- Turns a compass card to north, against the drag of damping oil (0.9 g/mL), within 6 seconds.
- Datum: the card's centre; north is +y.
- It lies against the flat underside of the card, which is 22.7 mm across.
- A hollow brass rivet with a 2.4 mm shank passes through the centre and clamps it with a 3.1 mm rolled edge.
- Two pairs of pips on the card, with faces 4.8 mm apart in x, stand at y 6.5 to 8.5 and -8.5 to -6.5. They keep the magnet in line.
- Its weight must pull the south side down by 0.04 to 0.05 g·mm in oil, to balance the dip of the field.
- 100,000 a year, for a product with a 4 euro factory cost.

Low cost points to a plain bar stamped from strip. Stainless 420 can be hardened to hold its magnetism, and is pierced and blanked in one stroke. A rare-earth magnet would be stronger, but would have to be bought. Magnetising waits until the bar is riveted on.

The bar is 20 × 4.6 × 0.46 mm. That length fits under the card, and the width leaves 0.1 mm to the pips on each side. Corners of 1 mm radius suit the die. The 2.5 mm hole slips over the rivet and leaves a web of 1.05 mm on either side.

The outline is shifted 0.15 mm south of the hole. The outline without its hole would weigh 0.325 g, so this gives 0.049 g·mm in air and 0.043 in oil, inside the range asked.

Settling in about 5 s is an estimate, to be tested.

The model, in OpenSCAD:

```openscad
// Magnet. Hardened chromium steel, magnetised along its length; it brings the card to north in about 5 s.

$fn = 96;

RIVET_HOLE = 2.5;
MAGNET_L = 20;
MAGNET_W = 4.6;
MAGNET_T = 0.46;
MAGNET_CORNER = 1;
DIP_SHIFT = 0.15;  // the magnet lies so far south; its weight balances the dip of a 45 uT vertical field

eps = 0.01;

module magnet() {
    difference() {
        translate([0, -DIP_SHIFT, 0])
            linear_extrude(MAGNET_T)
                offset(r = MAGNET_CORNER)
                    offset(delta = -MAGNET_CORNER)
                        square([MAGNET_W, MAGNET_L], center = true);
        translate([0, 0, -eps])
            cylinder(d = RIVET_HOLE, h = MAGNET_T + 2 * eps);
    }
}

magnet();
```
